Underside cover of a small rail tractor, which also serves as its ballast. 3,000 a year.

Datum: x along travel, y from the centreline, z up from the work plate.
- Closes the body's rim at z = 62, from x = -148 to 176, and locates sideways between inner walls at y = ±106.5.
- The body's wheel housings end on the same rim. Their walls are 3 mm thick there, centred on x = 78 and y = ±78.
- M4 threads in the body at (-140, ±55) and (169, ±42).
- Motor and gearbox above reach down to z = 25, between x = -94 and 156.
- A 15 mm axle crosses at x = 127, z = 52. Its 82 mm wheels have inner faces at y = ±83.
- Rail ribs pass below at y = ±92, tops at z = 14. Off the rail, the bare plate comes up to z = 11.
- Casters swivel about (-164, ±92): up to z = 60.5 within 17 mm of that axis, and up to z = 56.5 within 35 mm.
- At least 2.5 kg, to resist tipping.
- Iron dust, sparks, knocks.

The mass target picks the material. A tray with 4.5 mm walls that fills this space holds about 450 cm³. That is 3.2 kg in iron but only 1.2 kg in aluminium.

Sand casting suits a plain open tray in iron. Its walls lean 3 degrees to leave the mould, and the joint face is milled.

- The underside lies at z = 19, 5 mm above the ribs and 8 mm above a bare plate. The inner floor at 23.5 clears the gearbox by 1.5 mm.
- At x = 79.5 the sides step in from y = ±108 to ±79.5, leaving 3.5 mm to the wheels.
- A round-bottomed notch in each side wall leaves 2.5 mm around the axle.
- In front, only a 4.5 mm flange continues, above the caster wheels. A sand casting can be 1 mm out, and the as-cast front edge would stand only 0.2 mm outside the casters' 17 mm circle, so it could foul them by 0.8 mm. It is milled back to x = -146, which leaves 1 mm and still covers 1.5 mm of the body's 3.5 mm front wall. The underside is only 1 mm above the caster wheels, so the joint face is milled with the tray seated on the undersides of this flange and of the short one at the rear, which holds the 4.5 mm.
- Two lips, 2 mm high at y = ±106.2, locate the tray in the body with 0.3 mm of play a side. The four screws hold it up and fix it along x.

The part in CadQuery (millimetres):

```python
"""Base."""

from math import radians, tan
import cadquery as cq

FOOT_T = 6
RIB_H = 8
RAIL_TOP = FOOT_T + RIB_H
TREAD_D = 76
AXLE_X = 127
AXLE_Z = RAIL_TOP + TREAD_D / 2
AXLE_D = 15
WALL = 3.5
RIM = 62
HALF_W = 110
FRONT = -148
REAR = 176
TAIL = 209
WELL_X, WELL_Y = 78, 78  # middle of the wheel housing's walls
BASE_SCREWS = [(x, side * y) for x, y in ((-140, 55), (169, 42)) for side in (-1, 1)]
BASE_WALL, BASE_FLOOR, BASE_FRONT, BASE_REAR, BASE_HALF, BASE_DRAFT = 4.5, 19, -106, 163, 108, 3
BASE_FLANGE = RIM - BASE_WALL  # the tray is seated on the flanges' undersides while its joint face is milled
BASE_EDGE = -146  # the front flange's edge, milled back from the casters
LIP_X, LIP_HALF, LIP_TOP = (-98, 70), HALF_W - WALL - 0.3, RIM + 2  # two lips pilot the base in the body


def level(z):
    return cq.Workplane("XY", origin=(0, 0, z))


def across(points, half_width=150):
    """A side view (x, z), extruded to both sides."""
    return cq.Workplane("XZ").polyline(points).close().extrude(half_width, both=True)


def base_plan(front, rear, inset):
    half, well_x, well_y = BASE_HALF - inset, WELL_X + 1.5 - inset, WELL_Y + 1.5 - inset
    far = [(front, half), (well_x, half), (well_x, well_y), (rear, well_y)]
    points = far + [(x, -y) for x, y in reversed(far)]
    outer = ">X or >Y or <Y"
    return (
        cq.Sketch()
        .polygon(points + points[:1])
        .vertices(f"not ({outer})")
        .fillet(4 + inset)
        .reset()
        .vertices(outer)
        .fillet(10 - inset)
        .reset()
    )


def base_room(inset):
    return (
        level(LIP_TOP)
        .placeSketch(base_plan(BASE_FRONT + inset, BASE_REAR - inset, inset))
        .extrude(BASE_FLOOR + inset - LIP_TOP, taper=BASE_DRAFT)
        .faces("<Z")
        .edges()
        .fillet(3)
    )


def base_shape():
    lean = (BASE_FLANGE - BASE_FLOOR) * tan(radians(BASE_DRAFT))
    side_view = (
        across([(FRONT, LIP_TOP), (FRONT, BASE_FLANGE), (BASE_FRONT, BASE_FLANGE), (BASE_FRONT + lean, BASE_FLOOR), (BASE_REAR - lean, BASE_FLOOR),
                (BASE_REAR, BASE_FLANGE), (REAR + 1, BASE_FLANGE), (REAR + 1, LIP_TOP)])
        .edges(cq.selectors.NearestToPointSelector((BASE_FRONT, 0, BASE_FLANGE)))
        .fillet(10)
        .edges(cq.selectors.NearestToPointSelector((BASE_REAR, 0, BASE_FLANGE)))
        .fillet(1.5)
    )
    return (
        level(LIP_TOP)
        .placeSketch(base_plan(FRONT + 1, REAR, 0))
        .extrude(BASE_FLOOR - LIP_TOP, taper=BASE_DRAFT)
        .intersect(side_view)
        .faces("<Z")
        .edges()
        .fillet(3)
    )


def base_casting():
    half, floor = AXLE_D / 2 + 2.5, AXLE_Z - AXLE_D / 2 - 2.5
    notch = (
        across([(AXLE_X - half - 1, LIP_TOP), (AXLE_X - half, floor), (AXLE_X + half, floor), (AXLE_X + half + 1, LIP_TOP)], WELL_Y + 3)
        .faces("<Z")
        .edges("|Y")
        .fillet(half - 1)
    )
    return base_shape().cut(base_room(BASE_WALL)).cut(notch)


joint = (
    level(RIM)
    .rect(2 * TAIL, 2 * HALF_W)
    .center(sum(LIP_X) / 2, 0)
    .rect(LIP_X[1] - LIP_X[0], 2 * LIP_HALF)
    .extrude(LIP_TOP - RIM)
)
front_edge = across([(FRONT, BASE_FLANGE - 1), (BASE_EDGE, BASE_FLANGE - 1), (BASE_EDGE, LIP_TOP), (FRONT, LIP_TOP)])
screw_holes = level(RIM).pushPoints(BASE_SCREWS).circle(4.5 / 2).extrude(-(BASE_WALL + 1))

result = base_casting().cut(joint).cut(front_edge).cut(screw_holes)
```
